Four ultrasonic rangers look out of the base shell of a restaurant robot, and 8,000 holders a year are needed for them. Each ranger is an aluminium can 16 mm across and 10.6 mm long, with a narrower 12 mm body behind it.

The shell is ABS, 3.5 mm thick, with a plain 20 mm hole drilled square to its surface. The can's face should lie about level with the holder's front. The holder must keep the can's ringing out of the shell, since the ranger would hear it as an echo. Fitting is by hand from outside. The shell gets wiped daily with detergent.

To stop ringing, nothing hard may link can and shell, so the holder is a soft sleeve all round the can, pressed in EPDM, which stands detergent.

Its bore is 15.5 mm and grips the 16 mm can. Its body is 20.5 mm and fills the 20 mm hole, so both hold by squeeze and about 2 mm of rubber lies between can and shell.

Outside, a flange 22 mm across and 1 mm thick covers the hole's edge and stops the sleeve. Behind the wall a bead swells to 21.7 mm. It begins 4 mm behind the flange, just past the 3.5 mm wall, and springs out there. From the bead the sleeve tapers to 18.9 mm at its inner end, which starts easily in the hole. The mould parts under the flange, and the soft bead strips out of it without a slide.

The part in build123d (millimetres):

```python
"""Sonar holder. A rubber sleeve that grips its transducer, and keeps the shell's ringing from it; its bead springs out behind the wall."""

from build123d import *

SONAR_D = 22
SONAR_HOLE = 20
SONAR_CAN = 16
RUBBER_GRIP = 0.5


def turned(points):
    """A body of revolution about z, from its half section (radius, z)."""
    with BuildPart() as part:
        with BuildSketch(Plane.XZ):
            with BuildLine():
                Polyline(points, close=True)
            make_face()
        revolve(axis=Axis.Z)
    return part.part


can, body = (SONAR_CAN - RUBBER_GRIP) / 2, (SONAR_HOLE + RUBBER_GRIP) / 2
with BuildPart() as part:
    add(turned([(can, 1), (SONAR_D / 2 - 0.4, 1), (SONAR_D / 2, 0.6), (SONAR_D / 2, 0), (body, 0), (body, -4), (body + 0.6, -4.6), (body - 0.8, -10), (can + 0.5, -10), (can, -9.5)]))

result = part.part
```
